- Closes the rear of a coolant coupling and carries its hose.
- Datum: the end face of the housing's spigot; forward is toward the coupling's mouth.
- Spigot: M12 × 0.5 over the first 4.2 mm forward; a 10.5 × 1 O-ring on a 10.9 mm floor, from 5.1 to 6.5 mm; then 12.4 mm diameter. A marker ring, 14.3 mm outside, begins at 7.4 mm.
- A valve stem's flange, 9.8 mm across and 1 mm thick with a 0.4 mm rear chamfer, lies behind the spigot. It needs about 0.2 mm of end play. A spring presses it rearward with up to 25 N. Its bore is 4.2 mm.
- Hose: reinforced, 6.4 mm bore, pushed on by hand; it must hold at 13.8 bar with a 20 N tug.
- Proof pressure 36 bar; water-glycol at −17 to 115 °C.
- Room: 26 mm behind the datum, 18 mm across.
- Yearly need: 50,000.

Thread, seal seat and hose tail must share one axis, which suits a turned piece. I use C360 brass, plated like the housing.

The cup's 12.5 mm bore leaves 0.8 mm for the 1 mm O-ring, a squeeze of nearly 20%. Its mouth opens to 13 mm to lead the ring in. The wall round the ring is 0.9 mm; at 36 bar it sees 3.6 × 12.5 / 1.8 = 25 MPa. A relief behind the thread gives the threading tool room to run out.

The cup's floor seats on the spigot. A recess 10 mm across and 1.2 mm deep holds the 1 mm flange without clamping it.

The tail is 6.4 mm with a 4.2 mm bore. Two 8.6 mm ridges slope at 30 degrees toward the tip and stand square toward the cup, so the hose goes on more easily than it comes off. Between them about 3.5 mm of plain tail lets it relax. A stretch of 34% is a lot for reinforced hose, so grip and fitting force need a test.

The part in CadQuery (millimetres):

```python
"""Barb end. The axis is Y, with y = 0 at the coupling's mouth: the spigot's end face lies at y = 33.8, and forward is -Y."""

from math import radians, tan
import cadquery as cq

CUP_D = 14.3
SPIGOT_END = 33.8
THREAD_D = 12.0
THREAD_Y = 29.6
EDGE = 0.2
CUP_Y, CUP_END, LENGTH = 26.5, 34.5, 53.0
TAIL_D, SLOPE = 6.4, 30
ROOT_D = 8.7  # where the cup's conical back meets the tail's root
RIDGE_D, RIDGE_YS, RIDGE_W, RIDGE_R = 8.6, (40.5, 47.9), 1.3, 0.4
FLOW_D = 4.2
CUP_BORE_D, CUP_LEAD_D, CUP_LEAD_L, RELIEF_W = 12.5, 13.0, 0.5, 1.0
RECESS_D, RECESS_CHAMFER, END_PLAY = 10.0, 0.4, 0.2  # takes the stem's flange without clamping it
FLANGE_W = 1.0
FLANGE_Y = SPIGOT_END + END_PLAY
STEM_END = FLANGE_Y + FLANGE_W
RIDGE_RUN = (RIDGE_D - TAIL_D) / 2 / tan(radians(SLOPE))
BACK_END = CUP_END + (CUP_D - ROOT_D) / 2 * tan(radians(SLOPE))
ROOT_Y = BACK_END + (ROOT_D - TAIL_D) / 2 / tan(radians(SLOPE))
BARB_OUTSIDE = [
    (CUP_D, CUP_Y, EDGE), (CUP_D, CUP_END, 0.5), (ROOT_D, BACK_END, 0.8), (TAIL_D, ROOT_Y, 1),
    *[corner for y in RIDGE_YS for corner in (
        (TAIL_D, y, RIDGE_R), (RIDGE_D, y, RIDGE_R), (RIDGE_D, y + RIDGE_W, RIDGE_R), (TAIL_D, y + RIDGE_W + RIDGE_RUN, 1))],
    (TAIL_D, LENGTH, 0.5)]
CUP_MOUTH = [(CUP_LEAD_D, CUP_Y), (CUP_BORE_D, CUP_Y + CUP_LEAD_L), (CUP_BORE_D, THREAD_Y - EDGE)]
RECESS = [(RECESS_D, SPIGOT_END), (RECESS_D, STEM_END - RECESS_CHAMFER), (RECESS_D - 2 * RECESS_CHAMFER, STEM_END)]


def turned(*corners):
    """The half section through these corners, revolved about Y."""
    points = [(d / 2, y) for d, y, *_ in corners]
    section = cq.Sketch().polygon(points + points[:1])
    for d, y, *radius in corners:
        if radius:
            section.reset().vertices(cq.selectors.NearestToPointSelector((d / 2, y, 0))).fillet(*radius)
    return cq.Workplane("XY").placeSketch(section.reset()).revolve(360, (0, 0, 0), (0, 1, 0))


end = turned(*BARB_OUTSIDE, (FLOW_D, LENGTH), (FLOW_D, STEM_END), *reversed(RECESS), (THREAD_D, SPIGOT_END),
             (THREAD_D, THREAD_Y - EDGE), *reversed(CUP_MOUTH))
relief = cq.Workplane("XZ", origin=(0, SPIGOT_END, 0)).circle(CUP_BORE_D / 2).extrude(RELIEF_W)  # thread relief

result = end.cut(relief)
```
